- This part joins a planetary gear motor to the bulkhead that carries its bevel pinion, and keeps the two in line.
- Datum: the bulkhead's motor-side face, on the motor's axis.
- Bulkhead: 30 mm bore; four 3.4 mm through holes on a 31 × 31 mm square, reached from the far side.
- In that bore a bearing with a 30 mm outer ring ends 1 mm below the datum. It needs a stop toward the motor.
- Motor: 36 mm diameter, 0.6 kg, 114 mm long; centring boss 20 × 2 mm; four M3 threads, 6 mm deep, on a 28 mm circle at 45 degrees to the square's sides. Its 8 mm shaft is 18 mm long and must enter the pinion, which ends level with the bearing, by at least 12 mm.
- Floor of the bay: 19.5 mm below the axis.
- Loads: 6 N m reaction torque; about 120 N of pinion thrust toward the motor.
- Inside a dry, sealed hull. 300 a year.

Two screw patterns overlap here, so the part goes on in two steps: first to the motor, then with the motor to the bulkhead.

The shaft's reach allows at most 18 − 12 − 1 = 5 mm of plate. I use 4 mm, which leaves 13 mm in the pinion. The four motor screws are countersunk, so their heads don't hold the plate off the bulkhead. The 31 mm square is tapped M3 right through, for screws from the far side. At 6 N m each of those takes 6/(4 × 0.0219) = 68 N.

A 20 mm bore centres the motor's boss. On the other face a 29.97 mm spigot, 1 mm high, centres the plate in the bulkhead and is also the bearing's stop. It is cut away round the four screw heads and still backs the ring between them.

The plate is 38 mm square, so it clears the floor by 0.5 mm. It is milled from 6061 plate.

The part in CadQuery (millimetres):

```python
"""Motor adapter. The motor lies against z = 0. The spigot centres it in the bulkhead's bore, and is the shoulder for the pinion's bearing."""

import cadquery as cq

BULKHEAD_T = 11
ADAPTER_T, ADAPTER_W, ADAPTER_SCREWS = 4, 38, (31, 31)
MOTOR_PCD = 28
CLEARANCE = {1.6: 1.8, 2: 2.4, 2.5: 2.9, 3: 3.4, 4: 4.5, 5: 5.5, 6: 6.6}
SUNK_HEAD = {1.6: 3.0, 2: 4.48, 3: 6.72, 4: 8.96, 5: 11.2}  # ISO 10642
BEARINGS = {"608": (8, 12.5, 22, 7), "71902": (15, 19.2, 28, 7), "6802": (15, 17.9, 24, 5), "6901": (12, 15.8, 24, 6), "3903": (17, 21, 30, 10)}
PRESS = 0.03

top = cq.Workplane("XY", origin=(0, 0, ADAPTER_T))

spigot = (
    top.circle((30 - PRESS) / 2)
    .circle(25 / 2)
    .extrude(BULKHEAD_T - BEARINGS["3903"][3])
    .polarArray(MOTOR_PCD / 2, 45, 360, 4)
    .circle(9 / 2)
    .cutThruAll()
)

adapter = (
    cq.Workplane("XY")
    .box(ADAPTER_W, ADAPTER_W, ADAPTER_T, centered=(True, True, False))
    .edges("|Z")
    .fillet(3)
    .union(spigot)
    .copyWorkplane(top)
    .pushPoints([(0, 0)])
    .hole(20)
    .polarArray(MOTOR_PCD / 2, 45, 360, 4)
    .cskHole(CLEARANCE[3], SUNK_HEAD[3], 90)
    .rarray(*ADAPTER_SCREWS, 2, 2)
    .hole(3)
)

result = adapter
```
